- One of two identical jaws that grip an 8.3 mm safety rope, worn down to 7.5 mm, greasy, with friction 0.12 at best.
- Two links carry both jaws, 52 mm apart along the rope. Each link has two cheeks, 8 mm thick, with inner faces 15 mm apart.
- Each cheek has a 15 mm hole for each jaw, chamfered 1.5 mm. With the jaws shut, the two holes' centres are 11.5 mm apart along the rope and 7 mm across it.
- The links part the jaws by 4.6 mm. The open channel must clear a new rope by 1 mm.
- Shock: 18.6 kN on the rope, squeezed 4.7-fold to 87 kN.
- Room: 28 mm behind the gripping face, 40 mm above the jaw's middle.
- 6,000 a year, outdoors.

Flat faces would need a friction of 1 / (2 x 4.7) = 0.106, too close to 0.12. An 82 degree vee lowers that to 0.070 before pivot friction. At 5 mm deep, the pair passes 9.6 mm open and 6.6 mm shut, so a worn rope is still caught. Thirteen notches leave teeth on the flanks, the groove's root is round, and its ends are belled for the rope.

The body is 78 x 20 x 14 mm, which spreads the squeeze to 1.1 kN per mm. Four boss ends take 22 kN each, so their roots have 2 mm radii, which the cheeks' chamfers clear.

The holes' centres are only 13.5 mm apart, less than a boss's diameter. I therefore cut the bosses flat at the gripping face. The squeeze pushes them the other way, on to their round side.

It is investment cast in 42CrMo4, milled on bosses, vee and teeth, hardened to 50 HRC and coated with zinc flake.

The model, in FreeCAD:

```python
"""Jaw."""

from math import radians, sqrt, tan
import FreeCAD as App
import Part
from FreeCAD import Vector

EDGE = 0.5
RUNNING = 0.15
LINK_PITCH = 52
JAW_L, JAW_DEPTH, JAW_W, JAW_CORNER = 78, 20, 14, 2
VEE_ANGLE, VEE_DEPTH = 82, 5  # the vees wedge the 8.3 mm safety rope; they pass 9.6 open and 6.6 shut
ROOT_D, ROOT_DEPTH, BELL_L, BELL_DEPTH = 3, 6, 5, 1
NOTCHES, NOTCH_PITCH, NOTCH_DEPTH = 13, 5, 0.8  # conical notches that leave teeth on both flanks
BOSS_D = 15
BOSS_BACK = 3.5
BOSS_ROOT = 2  # the radius at the bosses' roots, which bear the whole squeeze
CHEEK_T = 8
CHEEK_Z = JAW_W / 2 + EDGE
CHEEK_FACE = CHEEK_Z + CHEEK_T


def jaw_blank(stock=0):
    """A jaw without its groove, its face in y = 0; the casting has stock on sides and bosses."""
    boss_r = (BOSS_D - RUNNING) / 2 + stock
    half_chord = sqrt(boss_r**2 - BOSS_BACK**2)
    bosses = []
    for x in (-LINK_PITCH / 2, LINK_PITCH / 2):
        left = Vector(x - half_chord, 0, -CHEEK_FACE)
        bottom = Vector(x, -BOSS_BACK - boss_r, -CHEEK_FACE)
        right = Vector(x + half_chord, 0, -CHEEK_FACE)
        outline = Part.Wire([Part.Arc(left, bottom, right).toShape(), Part.LineSegment(right, left).toShape()])
        bosses.append(Part.Face(outline).extrude(Vector(0, 0, 2 * CHEEK_FACE)))

    width = JAW_W + 2 * stock
    body = Part.makeBox(JAW_L, JAW_DEPTH, width, Vector(-JAW_L / 2, -JAW_DEPTH, -width / 2))
    corners = [e for e in body.Edges if e.CenterOfMass.y < 1 - JAW_DEPTH and abs(e.CenterOfMass.x) > 1]
    body = body.makeFillet(JAW_CORNER, corners)

    blank = body.multiFuse(bosses).removeSplitter()
    roots = [
        e
        for e in blank.Edges
        if isinstance(e.Curve, Part.Circle)
        and abs(e.CenterOfMass.z) < CHEEK_Z + stock
        and e.Curve.Radius > JAW_CORNER + EDGE
    ]
    return blank.makeFillet(BOSS_ROOT, roots)


flank, notch = tan(radians(VEE_ANGLE / 2)), VEE_DEPTH + NOTCH_DEPTH

# the vee, belled at both ends
sections = []
for x, bell in ((-JAW_L / 2, BELL_DEPTH), (BELL_L - JAW_L / 2, 0), (JAW_L / 2 - BELL_L, 0), (JAW_L / 2, BELL_DEPTH)):
    root = -VEE_DEPTH - bell
    points = [Vector(x, root, 0), Vector(x, root + JAW_W, -JAW_W * flank), Vector(x, root + JAW_W, JAW_W * flank)]
    sections.append(Part.makePolygon(points + points[:1]))
vee = Part.makeLoft(sections, True, True)

notches = []
for i in range(NOTCHES):
    top = Vector((i - (NOTCHES - 1) / 2) * NOTCH_PITCH, notch, 0)
    notches.append(Part.makeCone(2 * notch * flank, 0, 2 * notch, top, Vector(0, -1, 0)))

# a round root
root_y = ROOT_D / 2 - ROOT_DEPTH
a = Vector(-JAW_L, root_y, -ROOT_D / 2)
b = Vector(-JAW_L, root_y, ROOT_D / 2)
c = Vector(-JAW_L, ROOT_DEPTH, ROOT_D / 2)
d = Vector(-JAW_L, ROOT_DEPTH, -ROOT_D / 2)
outline = Part.Wire(
    [
        Part.Arc(a, Vector(-JAW_L, -ROOT_DEPTH, 0), b).toShape(),
        Part.LineSegment(b, c).toShape(),
        Part.LineSegment(c, d).toShape(),
        Part.LineSegment(d, a).toShape(),
    ]
)
round_root = Part.Face(outline).extrude(Vector(2 * JAW_L, 0, 0))

result = jaw_blank().cut(vee).cut(round_root)
for cone in notches:
    result = result.cut(cone)
Part.show(result)
```
